A control console hangs between two arms on an orchard machine's mast. This piece closes one end of its housing and passes the console's load to the arm.

Datum: the housing's lower rear corner; (along the underside, up toward the operator), mm.
- Housing: folded stainless sheet, 2 thick. Its outside runs (0, 156), (0, 0), (240, 0), (260, 80), (260, 156).
- Arm: M8 bolts at (25, 95) and (25, 132), over 4 thick spacers outside.
- The lid's cheek laps over the outside from height 143 up, 0.2 away. Its M5 screws enter at (110, 151) and (240, 151), and nobody can hold nuts inside.
- An operator leans on the far edge with 500 N, shared by both ends.
- Rain must not get in.
- 50 a year.

This is a flat blank of 2 mm stainless 304, laser cut. It matches the folded sheet, so the two can be TIG welded edge to edge without burning through the thinner one. It needs no bends, and the same blank serves left and right.

The outline follows the housing but rises to 160 mm, 4 mm above the sheet's edge, which leaves metal round the lid's screws. Corners are rounded to 4 mm to follow the folds.

Leaning puts 250 N on this end, 235 mm from the bolts: 59 N·m. Over their spacing of 37 mm that is 1.6 kN a bolt, or 100 MPa of bearing pressure on 2 x 8 mm. The 9 mm holes leave room to align the arms.

Two 6.4 mm holes take press-in M5 nuts, so the lid's screws need no hand inside. They must be the hardened stainless kind that is sold for stainless sheet, for ordinary ones are too soft to bite into 304. The lid's cheek covers those holes and sheds the rain.

CAD program (FreeCAD, mm):

```python
"""Console side."""

import math

import FreeCAD as App
import Part
from FreeCAD import Vector

X = Vector(1, 0, 0)


def grid(xs, ys):
    return [(x, y) for x in xs for y in ys]


CLEAR = {3: 3.4, 4: 4.5, 5: 5.5, 6: 6.6, 8: 9, 10: 11, 12: 13.5, 14: 15.5, 16: 17.5}  # ISO 273
CLINCH = {4: (5.4, 7.9), 5: (6.4, 8.7)}  # shank, body
CONSOLE_L = 260
CONSOLE_H = 160
CONSOLE_NOSE = (20, 80)
CONSOLE_T = 2
CONSOLE_BOLTS = ((25, 95), (25, 132))
CHEEK_SCREWS = grid((110, 240), [151])


def outline(points, radius):
    """A polygon's face, with all its corners rounded."""
    arcs = []
    for i, corner in enumerate(points):
        back = (points[i - 1] - corner).normalize()
        ahead = (points[(i + 1) % len(points)] - corner).normalize()
        half = back.getAngle(ahead) / 2
        reach = radius / math.tan(half)
        middle = (back + ahead).normalize() * (radius / math.sin(half) - radius)
        arcs.append((corner + back * reach, corner + middle, corner + ahead * reach))
    edges = []
    for i, (start, middle, end) in enumerate(arcs):
        edges.append(Part.Arc(start, middle, end).toShape())
        edges.append(Part.LineSegment(end, arcs[(i + 1) % len(arcs)][0]).toShape())
    return Part.Face(Part.Wire(edges))


def drill(shape, d, places, way, depth):
    return shape.cut([Part.makeCylinder(d / 2, depth, place, way) for place in places])


def console_corners(top):
    corners = [(0, top), (0, 0), (CONSOLE_L - CONSOLE_NOSE[0], 0), (CONSOLE_L, CONSOLE_NOSE[1]), (CONSOLE_L, top)]
    return [Vector(0, y, z) for y, z in corners]


side = outline(console_corners(CONSOLE_H), 2 * CONSOLE_T).extrude(X * CONSOLE_T)
side = drill(side, CLEAR[8], [Vector(0, y, z) for y, z in CONSOLE_BOLTS], X, CONSOLE_T)
side = drill(side, CLINCH[5][0], [Vector(0, y, z) for y, z in CHEEK_SCREWS], X, CONSOLE_T)

result = side
Part.show(result)
```
